The last gear in a toy robot's drive turns the wheel. Datum: z along its axis, outward.
- A PA6 pinion drives it: 10 teeth, module 0.5, shifted out by 0.3, centre 11.5 mm away, z 5 to 8.55. The ratio is 3.6.
- The housing's inner face is at z 8.8, with a 7.2 mm bearing bore out to z 11.6.
- A knurled steel pin, 2 mm, from z −7.9 to 12.1, is fixed in its inner end and turns in the housing's other half.
- The wheel's socket runs from z 13.5 to 21.5, 6.9 mm round with flats 5 mm apart at its floor, and widens by 0.6° a side toward its mouth. A 2.9 mm screw enters 8 mm beyond the socket's floor.
- Another gear ends at z 5.45 on the same axis; a 36-tooth wheel beside it passes behind, up to z 5.
- Stall torque 0.11 N m; side load 20 N at z 24.
- 40,000 a year, greased, indoors.

Gear and shaft are one moulding, so no joint between them has to carry 0.11 N m. Acetal suits both the plain bearing and the PA6 pinion.

The ratio gives 36 teeth, shifted in by 0.3 to match the pinion. They are 2.7 mm wide and carry 0.11 / 0.009 = 12 N, about 30 MPa at the root.

A 9 mm collar takes the thrust, so the teeth stay off the housing. The shaft starts at 7 mm and thins by 0.6° a side for the mould. Its two flats begin at z 13, just before the socket, and are 4.9 mm apart at the tip. The side load bends it there to just under 10 MPa.

The tip has a pilot for the wheel's screw, 8.6 mm deep. The steel pin enters 6.4 mm from the other end.

The gates lie in three wells 0.6 mm deep, because the neighbouring wheel passes only 0.7 mm behind this face.

The part in CadQuery (millimetres):

```python
"""Output gear. The last wheel and the wheel's shaft in one; a knurled pin is pressed into its inner end."""

import math
import cadquery as cq

BORE_DRAFT = 0.6
PIN_D = 2  # the knurled steel pin
NO4_PILOT = 2.3
TRACK = 80
SOCKET_FLOOR = -2.5
SHAFT_D, SHAFT_FLATS, SHAFT_PLAY = 7, 5, 0.1  # double-flat shaft of white hobby gearmotors
LEAD_IN = 0.3
GEARBOX_Y = 16
OUTPUT_PIN_L = 20
PIN_Z = -7.9
MODULE, PRESSURE, BACKLASH, SHIFT = 0.5, math.radians(20), 0.08, 0.3
PINION_N = 10
GEAR_N = 36
OUTPUT_LOW, OUTPUT_TOP, COLLAR_D, COLLAR_TOP = 5.7, 8.4, 9, 8.7
SHAFT_END = TRACK / 2 + SOCKET_FLOOR - GEARBOX_Y
FLATS_L, SHAFT_PILOT_L = 8.5, 8.6
GATES = 3
GATE_RING_R = 4.5
GATE_WELL_W = 2
GATE_SUNK = 0.6


def both_sides(points):
    return [(x, s * y) for x, y in points for s in (1, -1)]


def polar(radius, angle):
    return radius * math.cos(angle), radius * math.sin(angle)


def half_tooth(teeth, shift, radius):
    """Half the angle that an involute tooth takes at a radius."""
    involute = lambda a: math.tan(a) - a
    pitch_r = MODULE * teeth / 2
    thick = MODULE * (math.pi / 2 + 2 * shift * math.tan(PRESSURE)) - BACKLASH / 2
    return thick / 2 / pitch_r + involute(PRESSURE) - involute(math.acos(min(1, pitch_r * math.cos(PRESSURE) / radius)))


def spur_outline(teeth):
    """Involute teeth, one of them on +x; pinions are shifted out and wheels in."""
    shift = SHIFT if teeth == PINION_N else -SHIFT
    pitch_r = MODULE * teeth / 2
    root, base, tip = pitch_r + MODULE * (shift - 1.25), pitch_r * math.cos(PRESSURE), pitch_r + MODULE * (shift + 1)
    outline = cq.Workplane("XY").moveTo(*polar(root, -half_tooth(teeth, shift, root)))
    for k in range(teeth):
        mid = 2 * math.pi * k / teeth
        rising, falling = ([polar(r, mid + s * half_tooth(teeth, shift, r)) for r in (root, base, (base + tip) / 2, tip)] for s in (-1, 1))
        outline = (
            outline.lineTo(*rising[1])
            .threePointArc(rising[2], rising[3])
            .lineTo(*falling[3])
            .threePointArc(falling[2], falling[1])
            .lineTo(*falling[0])
            .threePointArc(polar(root - 0.03, mid + math.pi / teeth), polar(root, mid + 2 * math.pi / teeth - half_tooth(teeth, shift, root)))
        )
    return outline.close()


gear = (
    spur_outline(GEAR_N)
    .extrude(OUTPUT_TOP - OUTPUT_LOW)
    .translate((0, 0, OUTPUT_LOW))
    .faces(">Z").workplane()
    .circle(COLLAR_D / 2)
    .extrude(COLLAR_TOP - OUTPUT_TOP)
    .faces(">Z").workplane()
    .circle(SHAFT_D / 2)
    .extrude(SHAFT_END - COLLAR_TOP, taper=BORE_DRAFT)
    .faces(">Z").workplane()
    .pushPoints(both_sides([(0, (SHAFT_FLATS - SHAFT_PLAY + SHAFT_D) / 2)]))
    .rect(2 * SHAFT_D, SHAFT_D)
    .cutBlind(-FLATS_L, taper=BORE_DRAFT)
    .faces(">Z").edges()
    .chamfer(0.3)
    .faces(">Z").workplane()
    .circle(NO4_PILOT / 2)
    .cutBlind(-SHAFT_PILOT_L, taper=BORE_DRAFT)
    .faces("<Z").workplane()
    .cskHole(PIN_D, PIN_D + 2 * LEAD_IN, 90, depth=PIN_Z + OUTPUT_PIN_L - OUTPUT_LOW)
)
gate_wells = (
    cq.Workplane("XY", origin=(0, 0, OUTPUT_LOW))
    .polarArray(GATE_RING_R, 0, 360, GATES)
    .circle(GATE_WELL_W / 2)
    .extrude(GATE_SUNK)
)

result = gear.cut(gate_wells)
```
